This piece shuts the end of a motor tube on a massage head and carries the power socket. Datum: the motor's axis at the tube's end face, with y toward the socket.

The tube is 22.8 mm inside with a 1.6 mm wall. Beside it, at y = 20.5 mm, is a 14.4 mm room for the socket, also with a 1.6 mm wall, and a 9 mm wide way for two leads joins the two. The socket is an M8 panel type: M10 × 0.75 thread, 13 mm flange outside, nut inside; it clamps a 2 mm panel. Two 2.2 mm thread-forming screws enter the solid between tube and socket room, on either side of this way, at x = ±8, y = 12.6. The motor's live terminals end 0.5 mm inside the end face, 7.2 mm off the axis. People will plug and unplug the cable by hand. Five a year.

One flat plate can close both rooms, so the cover takes the outline of tube and socket room together: arcs of 13 and 8.8 mm radius joined by straight flanks. It is 2 mm thick, as the socket's flange and nut require, with a 10.2 mm hole for the thread.

A ring-shaped lip, 1.5 mm high and 22.6 mm across, centres it in the tube. The lip is open to 19.6 mm inside, so it stays clear of the terminals. The two screws sit between motor and socket, one on each side of the lead way, and so close to the socket that is pushed and pulled.

The outer edge is rounded by 0.5 mm for the hands that plug in the cable. PA12, printed from powder, insulates and needs no tooling.

The model, in FreeCAD:

```python
"""Motor cover. Closes the motor's tube from behind z = 0, and carries the socket."""

from math import sqrt

import FreeCAD as App
import Part
from FreeCAD import Vector

WALL = 1
LEAD_IN = 0.3
COVER_SCREW = 2.2, 6.5, 4.2, 1.8, 2.2  # thread-forming pan head
SCREW_PLAY = 0.4  # of a clearance hole
SOCKET_HOLE_D = 10.2
FRAME_WALL = 1.6
COVER_T, COVER_LIP, COVER_PLAY = 2, 1.5, 0.2
MOTOR_ROOM_D = 22.8
SOCKET_R = 20.5
SOCKET_ROOM_D = 14.4
LEAD_SCREWS = [(8, 12.6), (-8, 12.6)]


def motor_end_outline():
    """Round the motor and the socket, in the motor's frame."""
    large, small = MOTOR_ROOM_D / 2 + FRAME_WALL, SOCKET_ROOM_D / 2 + FRAME_WALL
    rise = (large - small) / SOCKET_R
    across = sqrt(1 - rise**2)
    flank = (Vector(large * across, large * rise, 0), Vector(small * across, SOCKET_R + small * rise, 0))
    twin = (Vector(-large * across, large * rise, 0), Vector(-small * across, SOCKET_R + small * rise, 0))
    outline = Part.Wire([
        Part.LineSegment(flank[0], flank[1]).toShape(),
        Part.Arc(flank[1], Vector(0, SOCKET_R + small, 0), twin[1]).toShape(),
        Part.LineSegment(twin[1], twin[0]).toShape(),
        Part.Arc(twin[0], Vector(0, -large, 0), flank[0]).toShape(),
    ])
    return Part.Face(outline)


lip = Part.makeCylinder((MOTOR_ROOM_D - COVER_PLAY) / 2, COVER_LIP)
lip = lip.makeChamfer(LEAD_IN, [e for e in lip.Edges if abs(e.CenterOfMass.z - COVER_LIP) < 1e-4])
lip = lip.cut(Part.makeCylinder(MOTOR_ROOM_D / 2 - FRAME_WALL, COVER_LIP))

plate = motor_end_outline().translated(Vector(0, 0, -COVER_T)).extrude(Vector(0, 0, COVER_T))
plate = plate.makeFillet(WALL / 2, [e for e in plate.Edges if abs(e.CenterOfMass.z + COVER_T) < 1e-4])

cover = plate.fuse(lip).removeSplitter()

holes = [Part.makeCylinder(SOCKET_HOLE_D / 2, COVER_T + 2, Vector(0, SOCKET_R, -COVER_T - 1))]
for x, y in LEAD_SCREWS:
    holes.append(Part.makeCylinder((COVER_SCREW[0] + SCREW_PLAY) / 2, COVER_T + 2, Vector(x, y, -COVER_T - 1)))
cover = cover.cut(holes)

result = cover
Part.show(result)
```
